Between a robot's head bracket and the body of its laser welding head, this part carries 8 kg of head and up to 6 kg of sensor and hose drag, and it must put the head back in the same place after each removal. From the middle of its screw pattern, the bracket has clearance holes for four M6 screws on a 40 square and two holes for 6 mm pins 20 to either side; the head's face lies parallel, 37 further on, with four M6 threads 33 to either side at 15 and 37 below, 11.5 deep because a sealed room lies behind them, and two 6 mm pin holes 33 to either side and 16 above. A gas block on the head's face begins 66 below the middle; 200 are needed a year, and weight at the arm's end is dear.

Two hole patterns that don't match need a block between them. I mill it from 6061-T6 in three set-ups, 84 wide and 90 high. Its lower edge ends 60 under the datum, at least 6 clear of the gas block.

The head's screws go in from the bracket's side. Counterbores 12 deep sink their heads and leave 25 of grip, so an M6 by 35 reaches 10 into the 11.5 of thread. The bracket's screws get blind threads 15 deep. Each face has two reamed 6 mm holes for a round and a diamond pin, which bring the head back without forcing it.

To save weight, a pocket of 52 by 74 is milled 17 deep from the head's side. The 20 left beneath it still closes the blind threads, with 1.1 under the drill's point. A window of 26 by 46 goes right through the middle.

CAD program (build123d, mm):

```python
"""Head adapter. The middle that the brief measures from lies at (118, 0, -78); X runs toward the head and Z up."""

import math
from collections import namedtuple
from build123d import *

X = Vector(1, 0, 0)
Y = Vector(0, 1, 0)
CUT = Mode.SUBTRACT
Holes = namedtuple("Holes", "points way d depth kind head", defaults=("drill", None))


def corners(centre, way, across, along):
    """The four corners of a rectangle."""
    plane = facing(way, centre)
    return [plane.from_local_coords((u * across / 2, v * along / 2)) for u, v in ((1, 1), (-1, 1), (-1, -1), (1, -1))]


def facing(way, at=(0, 0, 0)):
    return Plane(at, x_dir=Y if abs(way.X) > 0.7 else X - way * way.X, z_dir=way)


def over(holes, grip, head=None):
    """The clearance holes in a piece of that thickness which lies on the tapped holes."""
    return Holes([p + holes.way * grip for p in holes.points], holes.way, CLEARANCE[holes.d], grip, "drill", head)


PITCH = {3: 0.5, 4: 0.7, 5: 0.8, 6: 1, 8: 1.25, 10: 1.5, 12: 1.75, 16: 2, 20: 2.5}
CLEARANCE = {3: 3.4, 4: 4.5, 5: 5.5, 6: 6.6, 8: 9, 10: 11, 12: 13.5, 16: 18}
DRILL_POINT, MARK_POINT = 140, 118
RUN_OUT = 3  # pitches drilled past a blind thread
CRANK_LEG_X = 118
BODY_X = (155, 295)
ADAPTER_W, ADAPTER_Z, ADAPTER_SEAM, ADAPTER_STEP, ADAPTER_SLOT = 84, (-138, -48), 136, 1.5, (14, 6, 3)
HOLLOW = (52, 74)
HOLLOW_R = 8.5
ADAPTER_FLOOR = 20
ADAPTER_WINDOW = (26, 46)
CRANK_TAPS = Holes(corners((CRANK_LEG_X, 0, -78), -X, 40, 40), -X, 6, 15, "blind tap")
ADAPTER_TAPS = Holes(corners((BODY_X[0], 0, sum(ADAPTER_Z) / 2 - 11), -X, 66, 22), -X, 6, 11.5, "blind tap")  # the threads in the head; their drills stop short of its sealed room
CRANK_DOWELS = Holes([Vector(CRANK_LEG_X, y, -78) for y in (-20, 20)], -X, 6, 7, "blind ream")
BODY_DOWELS = Holes([Vector(BODY_X[0], y, -62) for y in (-33, 33)], -X, 6, 7, "blind ream")


def turned(profile, on=Plane.XY, mode=Mode.ADD):
    """Revolves a profile of (radius, height) about the plane's normal; a third number rounds that corner."""
    with BuildSketch(Plane(on.origin, on.x_dir, -on.y_dir)) as half:
        Polygon(*(p[:2] for p in profile), align=None)
        for r, z, blend in (p for p in profile if len(p) > 2):
            fillet(half.vertices().sort_by_distance((r, z, 0))[0], blend)
    return revolve(half.sketch, Axis(on.origin, on.z_dir), mode=mode)


def tap_drill(d, pitch=None):
    return round(d - (pitch or PITCH[d]) + 0.01, 1)


def drilled_depth(holes):
    """How deep the drill's full diameter goes."""
    return holes.depth + {"blind tap": RUN_OUT * PITCH.get(holes.d, 1), "blind ream": 1.5}.get(holes.kind, 0)


def drill(*patterns):
    tools = []
    for holes in patterns:
        r, deep = holes.d / 2, drilled_depth(holes)
        core = {"blind tap": tap_drill(holes.d, PITCH.get(holes.d, 1)) / 2, "blind ream": r - 0.1}.get(holes.kind, r)
        point = core / math.tan(math.radians((MARK_POINT if "mark" in holes.kind else DRILL_POINT) / 2)) if holes.kind.startswith("blind") else 0
        mouth = [(holes.head[0] / 2, 1), (holes.head[0] / 2, -holes.head[1]), (r, -holes.head[1])] if holes.head else [(r, 1)]
        end = [(r, -holes.depth), (core, -holes.depth), (core, -deep)] if core < r else [(r, -deep - (not point))]
        with BuildPart(mode=Mode.PRIVATE) as tool:
            turned([(0, 1), *mouth, *end, (0, end[-1][1] - point)])
        tools += [facing(holes.way, p) * tool.part for p in holes.points]
    add(tools, mode=CUT)


def oblong(w, h, radius, at=(0, 0)):
    with BuildSketch() as shape:
        with Locations(at):
            RectangleRounded(w, h, radius)
    return shape.sketch


def prism(shape, on, start, end, taper=0, mode=Mode.ADD):
    """Extrudes a sketch along the plane's normal; with a taper it narrows toward the end."""
    face = (on.offset(start) * shape).face()
    way = on.z_dir * math.copysign(1, end - start)
    return extrude(face if face.normal_at().dot(way) > 0 else -face, abs(end - start), taper=taper, mode=mode)


ADAPTER_HOLES = over(ADAPTER_TAPS, BODY_X[0] - CRANK_LEG_X, (11, 12))
ADAPTER_MIDDLE, ADAPTER_WINDOW_Z = sum(ADAPTER_Z) / 2, -79
ADAPTER_SLOT_AT = Vector((ADAPTER_SEAM + BODY_X[0]) / 2, ADAPTER_STEP - ADAPTER_W / 2, -76)


def adapter_outline(step=0):
    return oblong(ADAPTER_W - 2 * step, ADAPTER_Z[1] - ADAPTER_Z[0] - 2 * step, 4, (0, ADAPTER_MIDDLE))


with BuildPart() as adapter:
    prism(adapter_outline(), facing(X), CRANK_LEG_X, ADAPTER_SEAM)
    prism(adapter_outline(ADAPTER_STEP), facing(X), ADAPTER_SEAM, BODY_X[0])
    prism(oblong(*HOLLOW, HOLLOW_R, (0, ADAPTER_MIDDLE)), facing(X), CRANK_LEG_X + ADAPTER_FLOOR, BODY_X[0], mode=CUT)
    prism(oblong(*ADAPTER_WINDOW, HOLLOW_R, (0, ADAPTER_WINDOW_Z)), facing(X), CRANK_LEG_X, BODY_X[0], mode=CUT)
    prism(oblong(*ADAPTER_SLOT[:2], 2.2), facing(-Y, ADAPTER_SLOT_AT), -ADAPTER_SLOT[2], 0, mode=CUT)
    drill(ADAPTER_HOLES, CRANK_TAPS, CRANK_DOWELS, BODY_DOWELS._replace(way=X))

result = adapter.part
```
